The tilting camera of a pipe crawler sits between two cheeks, and this block joins the cheeks to the flange of the roll shaft, which turns it with up to 1.1 N m. All positions are from the tilt axis: the cheeks' inner faces stand 23 mm to each side, the flange lies 63 mm behind, with a 14 mm pilot 2 mm long and four M3 screws on a 34 mm circle, and the camera's back sweeps a radius of 30.5 mm; a 16 mm gear motor, 39 mm long, lies across at 45.5 mm, with wires coming through the pilot's 8 mm bore and passing over and under it. An M6 fill valve and an M8 relief valve must be reachable from above, the inside holds gas at 0.3 bar against sewage, and 150 blocks are made a year.

The space is set by the camera in front and the flange behind. The block starts 32 mm from the tilt axis, 1.5 mm clear of the camera's sweep, and is 31 mm deep, 46 mm wide and 55 mm high. It is milled from 6061-T6, tumbled and anodised.

One room, 20 x 34 mm, runs straight through from cheek to cheek. The motor needs 16 mm of its height, and the wires pass in the 9 mm above and below. The cheeks close both ends on cord seals, so no separate lids are needed.

The rear wall is 7.5 mm thick. Its M3 threads are 4.8 mm deep and end blind, so they can't leak. The front wall has no screws and is 3.5 mm thick.

Two 3 mm dowels a side place the cheeks, because their bearings must line up. The roof is 10.5 mm thick and gives both valves a full thread.

The model, in FreeCAD:

```python
"""Fork base."""

import math
import FreeCAD as App
import Part
from FreeCAD import Vector

X, Y, Z = Vector(1, 0, 0), Vector(0, 1, 0), Vector(0, 0, 1)
SIDES = (1, -1)
PITCH = {2: 0.4, 2.5: 0.45, 3: 0.5, 4: 0.7, 5: 0.8, 6: 1, 8: 1.25, 10: 1, 12: 1}  # fine from M10
GROOVE = {1: (1.4, 0.75), 1.5: (2.1, 1.15)}  # cord: width and depth of its groove
LEAD_IN = 0.5
DOWEL_SUNK = 4.5  # of a 3 x 8 dowel, in the piece that holds it
HEAD_MODULE = 0.5
PINION_TEETH = 17
IDLER_TEETH = 63
TILT_TEETH = 39
FORK_Y, FORK_SCREW_R = -51, 17
TILT_Y = -114
FORK_BACK = FORK_Y - TILT_Y
FORK_CROTCH = 32
FORK_H = 27.5
CHEEK_X = 23
CAP_Y = HEAD_MODULE * (IDLER_TEETH + TILT_TEETH) / 2
TILT_MOTOR_Y = CAP_Y + HEAD_MODULE * (IDLER_TEETH + PINION_TEETH) / 2
CHEEK_SCREWS = [(y, z) for y in (39, 57) for z in (-22, 22)]
CHEEK_DOWELS = [(48, s * 23) for s in SIDES]
FORK_ROOM = (20, 34)
FORK_ROOM_R = 4.5
FORK_PILOT_D = 18
HEAD_VALVE, HEAD_RELIEF = (-12, 48), (9, 45.5)


def polar(r, angle):
    return r * math.cos(math.radians(angle)), r * math.sin(math.radians(angle))


def ring_of(r, count=4, first=45):
    return [polar(r, first + 360 * i / count) for i in range(count)]


def hole(part, places, way, steps):
    """Cuts a round hole at each place; steps are diameter and depth, from the mouth down. way points out of the mouth."""
    for place in places:
        for (d1, top), (d2, bottom) in zip(steps, steps[1:]):
            if bottom == top:
                continue
            start = place - way * top
            if d1 == d2:
                tool = Part.makeCylinder(d1 / 2, bottom - top, start, -way)
            else:
                tool = Part.makeCone(d1 / 2, d2 / 2, bottom - top, start, -way)
            part = part.cut(tool)
    return part


def bore(part, places, way, d, depth):
    """A seat with a lead-in."""
    return hole(part, places, way, [(d + 2 * LEAD_IN, 0), (d, LEAD_IN), (d, depth)])


def dowel_hole(part, places, way, d, depth):
    """Reamed and blind, with the drill's run-out under it."""
    core, drilled = round(d - 0.2, 1), depth + 0.6
    return hole(part, places, way, [(d + 0.6, 0), (d, 0.3), (d, depth), (core, depth), (core, drilled), (0, drilled + 0.3 * core)])


def tap(part, places, way, m, depth):
    """A blind thread, with the tap drill's run-out under it."""
    core, drilled = m - PITCH[m], depth + 1.6 * PITCH[m]
    return hole(part, places, way, [(m, 0), (m, depth), (core, depth), (core, drilled), (0, drilled + 0.3 * core)])


def tap_through(part, places, way, m, depth):
    return hole(part, places, way, [(m, 0), (m, depth)])


def fork_room(x, length, grow=0):
    """The rounded room, from x along X; it can be grown for the seal round it."""
    width, height = (size + 2 * grow for size in FORK_ROOM)
    box = Part.makeBox(length, width, height, Vector(x, TILT_MOTOR_Y - width / 2, -height / 2))
    corners = [e for e in box.Edges if abs(e.Vertexes[0].X - e.Vertexes[1].X) > length / 2]
    return box.makeFillet(FORK_ROOM_R + grow, corners)


def seal_offset(cord):
    """From a pocket's wall to the middle of its seal."""
    return {1: 1.5, 1.5: 2.2}[cord]


groove_width, groove_depth = GROOVE[1]
outer, inner = (seal_offset(1) + s * groove_width / 2 for s in SIDES)

base = Part.makeBox(2 * CHEEK_X, FORK_BACK - FORK_CROTCH, 2 * FORK_H, Vector(-CHEEK_X, FORK_CROTCH, -FORK_H))
base = base.cut(fork_room(-CHEEK_X, 2 * CHEEK_X))
for s in SIDES:
    x = min(s * CHEEK_X, s * (CHEEK_X - groove_depth))
    base = base.cut(fork_room(x, groove_depth, outer).cut(fork_room(x, groove_depth, inner)))
    base = tap(base, [Vector(s * CHEEK_X, y, z) for y, z in CHEEK_SCREWS], X * s, 2.5, 5)
    base = dowel_hole(base, [Vector(s * CHEEK_X, y, z) for y, z in CHEEK_DOWELS], X * s, 3, DOWEL_SUNK)

back = Vector(0, FORK_BACK, 0)
base = bore(base, [back], Y, 14, FORK_BACK - TILT_MOTOR_Y)
groove = Part.makeCylinder(FORK_PILOT_D / 2 + outer, groove_depth, back, -Y)
groove = groove.cut(Part.makeCylinder(FORK_PILOT_D / 2 + inner, groove_depth, back, -Y))
base = base.cut(groove)
base = tap(base, [Vector(x, FORK_BACK, z) for x, z in ring_of(FORK_SCREW_R)], Y, 3, 4.8)
base = tap_through(base, [Vector(*HEAD_VALVE, FORK_H)], Z, 6, FORK_H - 14)
base = tap_through(base, [Vector(*HEAD_RELIEF, FORK_H)], Z, 8, FORK_H - 14)

result = base
Part.show(result)
```
